This part keeps a rope clamp's cam from opening by accident, and lets the thumb release it and park it open. It turns on a 2.9 mm pin, the datum, in a 3 mm slot of the cam; x points toward the cam's hub and y into the cam. The slot's floor lies at y = 3.8 mm near the pin and 4.3 mm behind it. A spring of 5.6 mm outside and 3.8 mm inside diameter pushes with 20 to 44 N from the direction 138°, its end at (-3.3, -7.5) when shut. With the cam 32° open, a frame edge at about (35, -15) must be struck; swung 30° away, the part must clear it. With the cam at 75°, that fold's outer corner, then near (21, -11), must serve to hold it open. Thumb force: 20 N at most. Outdoor use, 30,000 a year.

Everything happens in one plane except the thumb's push, so a flat plate with one bent tab will do. I stamp it from 2.5 mm aluminium 5052-H32, which leaves 0.25 mm on each side in the slot. The tab is bent 85° at an inside radius of one thickness.

The plate is dog-legged. Its round nose reaches 39 mm from the pin, to meet the frame edge. The edge between crook and nose is straight, and springs against the fold's outer corner to park the cam. Two edges at the pivot end meet the slot's floor, one when shut and one after 30°, so the stops are hidden in the cam. A spigot 2.2 mm wide and 3 mm long keeps the spring centred. The spring acts at an 8 mm lever and the tab's middle lies 20 mm out, so the thumb needs about 8 to 18 N. The nose also has a 4 mm cord hole.

The model, in CadQuery:

```python
"""Catch."""

from math import cos, pi, radians, sin, tan
import cadquery as cq


def polar(length, angle, start=(0, 0)):
    return start[0] + length * cos(radians(angle)), start[1] + length * sin(radians(angle))


def k_factor(radius, thick):
    return 0.38 if radius <= thick else 0.43


def allowance(angle, radius, thick):
    return radians(angle) * (radius + k_factor(radius, thick) * thick)


CATCH_THICK = 2.5
CATCH_EYE, CATCH_BORE = 3.8, 3.2
CORD_HOLE, CORD_HOLE_D = (32.7, -9.3), 4
TAB_ROOT, TAB_BEND = -18, (85, 2.5, 4)
TAB_ARC = allowance(*TAB_BEND[:2], CATCH_THICK)
TAB_END = TAB_ROOT - TAB_ARC - TAB_BEND[2]
TAB_SPAN = (0, 40)
SPRING_SEAT, SPRING_ANGLE = (-3.3, -7.5), 138
SPIGOT = (2.2, 3)  # wide, long


def on_heel(out, across, r):
    """A corner of the catch, measured from the spring's seat."""
    return *polar(across, SPRING_ANGLE + 90, polar(out, SPRING_ANGLE, SPRING_SEAT)), r


CATCH = [
    (7, CATCH_EYE, 1.2), (-1.3, CATCH_EYE, CATCH_EYE), (-7.5, 0.8, 1.2),  # its two stops lie inside the cam
    on_heel(0, -3.1, 0.4), on_heel(0, -SPIGOT[0] / 2, 0.3), on_heel(SPIGOT[1], -SPIGOT[0] / 2, 1),
    on_heel(SPIGOT[1], SPIGOT[0] / 2, 1), on_heel(0, SPIGOT[0] / 2, 0.3), on_heel(0, 6, 2.8),
    (7.4, TAB_ROOT + 0.3, 1.2), (10.5, TAB_END, 2), (29, TAB_END, 2), (30, TAB_ROOT + 1.2, 1.5),
    (36.6, -15.2, 6.5), (38.2, -1.8, 5),  # the nose is short enough to pass under the fold with any rope that fits the channel
    (15, -8.6, 3), (7, -2.2, 1.5),  # the straight edge parks the cam on the outside of the fold
]


def outline(corners):
    """A closed outline from x, y and the radius of each corner."""
    points = [cq.Vector(x, y) for x, y, _ in corners]
    arcs = []
    for i, corner in enumerate(points):
        r = corners[i][2]
        back = (points[i - 1] - corner).normalized()
        ahead = (points[(i + 1) % len(points)] - corner).normalized()
        half = back.getAngle(ahead) / 2
        middle = corner + (back + ahead).normalized() * (r / sin(half) - r)
        arcs.append((corner + back * (r / tan(half)), middle, corner + ahead * (r / tan(half))))
    path = cq.Workplane("XY").moveTo(arcs[-1][2].x, arcs[-1][2].y)
    for start, middle, end in arcs:
        path = path.lineTo(start.x, start.y).threePointArc(middle, end)
    return path.close()


blank = outline(CATCH).extrude(CATCH_THICK / 2, both=True)
angle, radius, _ = TAB_BEND
axis_z = CATCH_THICK / 2 + radius


def beyond(y):
    """A block that holds all of the flat blank below y."""
    return cq.Workplane("XY", origin=(0, y - 50, 0)).box(100, 50, 10, centered=(True, False, True))


def rim(y, side):
    """The flat tab's X at y, on its left (0) or right (-1) side."""
    line = cq.Edge.makeLine(cq.Vector(TAB_SPAN[0], y, 0), cq.Vector(TAB_SPAN[1], y, 0))
    return sorted(v.X for v in line.intersect(blank.val()).Vertices())[side]


def bent_rim(side, r):
    """The curve along one side of the bend, at r from its axis."""
    turn, shares = radians(angle), [(1 - cos(pi * i / 10)) / 2 for i in range(11)]
    points = [
        cq.Vector(rim(TAB_ROOT - TAB_ARC * s, side), TAB_ROOT - r * sin(turn * s), axis_z - r * cos(turn * s))
        for s in shares
    ]

    def heading(y, a):  # the curves run smoothly into the flats
        slope = (rim(y - 1e-4, side) - rim(y + 1e-4, side)) / 2e-4
        return cq.Vector(slope, -cos(a), sin(a)) * (turn * r)

    ways = [heading(TAB_ROOT, 0), heading(TAB_ROOT - TAB_ARC, turn)]
    return cq.Edge.makeSpline(points, tangents=ways, parameters=shares, scale=False)


# the bend
rails = [
    bent_rim(0, radius), bent_rim(-1, radius),
    bent_rim(-1, radius + CATCH_THICK), bent_rim(0, radius + CATCH_THICK),
]
faces = [cq.Face.makeRuledSurface(rails[i - 1], rails[i]) for i in range(4)]
for ends in ([e.startPoint() for e in rails], [e.endPoint() for e in rails]):
    faces.append(cq.Face.makeFromWires(cq.Wire.makePolygon(ends, close=True)))
bend = cq.Solid.makeSolid(cq.Shell.makeShell(faces)).fix()

# the flange beyond it, folded up
flange = (
    blank.intersect(beyond(TAB_ROOT - TAB_ARC))
    .translate((0, TAB_ARC, 0))
    .rotate((0, TAB_ROOT, axis_z), (1, TAB_ROOT, axis_z), -angle)
)

base = (
    blank.cut(beyond(TAB_ROOT))
    .faces(">Z").workplane(origin=(0, 0, 0))
    .hole(CATCH_BORE)
    .pushPoints([CORD_HOLE])
    .hole(CORD_HOLE_D)
)

result = base.union(cq.Workplane(obj=bend), tol=1e-4).union(flange, tol=1e-4)
```
